Every end of the two linear actuators in a patient lifter is hinged in a fork of two steel plates, each 4.76 mm thick and 25.4 mm apart. The actuator's eye between them is 24.6 mm wide, and all the holes are 10.2 mm and in line. The part joins eye and fork, carries up to 6,000 N while the actuator slowly swings, and must come out for service from one side. It works indoors and is splashed during cleaning. With four in each lifter, 2,000 are made a year.

At 6,000 N a 10 mm pin is sheared at two sections by 38 MPa. Bending is the harder case: 3,000 N at 8.9 mm, from the middle of a plate to the quarter point of the eye, gives about 270 MPa. That calls for C45 rather than mild steel.

The pin is turned from bar in one chucking and parted off behind its head, then zinc plated against damp. The head, 15 mm across and 3 mm thick, stops it on one side. On the other a groove, 9.6 mm in diameter and 1.1 mm wide, takes a standard circlip, so the pin pulls out once this is off. The length between head and groove is 35.7 mm, 0.8 mm more than the fork, so the clip never clamps the plates. A 1 mm chamfer leads the end through the three holes.

CAD program (CadQuery, mm):

```python
"""Actuator pin."""

import cadquery as cq

T5 = 4.76
FORK_GAP = 25.4
PIN_D = 10
FORK_HALF = FORK_GAP / 2 + T5
PIN_GRIP, PIN_HEAD, PIN_END, PIN_GROOVE = 2 * FORK_HALF + 0.8, (15, 3), 3, (9.6, 1.1)

r, (head, high), (groove, wide) = PIN_D / 2, PIN_HEAD, PIN_GROOVE
end = PIN_GRIP + wide + PIN_END

result = (
    cq.Workplane("XZ")
    .polyline([
        (0, -high), (head / 2, -high), (head / 2, 0), (r, 0),
        (r, PIN_GRIP), (groove / 2, PIN_GRIP), (groove / 2, PIN_GRIP + wide), (r, PIN_GRIP + wide),
        (r, end - 1), (r - 1, end), (0, end),
    ])
    .close()
    .revolve(360, (0, 0), (0, 1))
)
```
